Two small posts hold a bow handle off the face of a steel cabinet door.

**Door side:** the stile is a flat tube 12 mm deep with 1.2 mm walls. It has 6.5 mm holes through both walls, 90 mm apart. A sheet-metal frame seats over the rear face, so nothing may stand proud there.

**Handle side:** the bow is weldable steel. Its ends are round, 5 mm in diameter, and run parallel to the stile with their axis 12.5 mm off the door's face. Each end is straight for 11 mm and stops 5 mm beyond the hole's centre.

**Load:** a 20 kg child hanging on the grip, 37.5 mm off the face. Each post takes 98 N downward at the handle's axis and 54 N along its own axis.

Hands touch it daily, so no sharp rims. The need is 2,400 a year.

Everything here is round about one axis except the hole for the handle, so the stud is turned from S235 bar, parted off, then cross-drilled in a jig.

A spigot 6 mm in diameter passes through both walls of the stile. It is 11.5 mm long and stops 0.5 mm below the rear face, which leaves a recess for a plug weld that can be dressed flush. An 8 mm neck forms the shoulder on the front face.

The head is 10 mm in diameter, so the handle's end finishes level with its side. The eye is 5.3 mm, giving the 5 mm end 0.3 mm of play before welding, and leaves 2.35 mm of steel on each side.

The spigot is weakest at the door's face: 98 × 12.5/21.2 = 58 MPa in bending plus 2 MPa of pull, well under 235 MPa. Both end rims have 0.5 mm chamfers. The stud is tumbled, then coated with the door.

The part in CadQuery (millimetres):

```python
"""Pull stud."""

import cadquery as cq

FLAT_H = 12
STUD_D, STUD_HEAD, STUD_NECK, STUD_L, STUD_EYE, CHAMFER = 10, 11, 8, 18, 5.3, 0.5
SPIGOT_D = 6
SPIGOT_L = FLAT_H - 0.5
EYE_Z = STUD_L - STUD_HEAD / 2

stud = (
    cq.Workplane("XY")
    .circle(STUD_NECK / 2)
    .extrude(STUD_L)
    .union(
        cq.Workplane("XY", origin=(0, 0, EYE_Z)).cylinder(STUD_HEAD, STUD_D / 2)
    )
    .union(cq.Workplane("XY").circle(SPIGOT_D / 2).extrude(-SPIGOT_L))
    .faces("<Z or >Z")
    .edges()
    .chamfer(CHAMFER)
)

eye = (
    cq.Workplane("XZ", origin=(0, 0, EYE_Z))
    .circle(STUD_EYE / 2)
    .extrude(STUD_D, both=True)
)

result = stud.cut(eye)
```
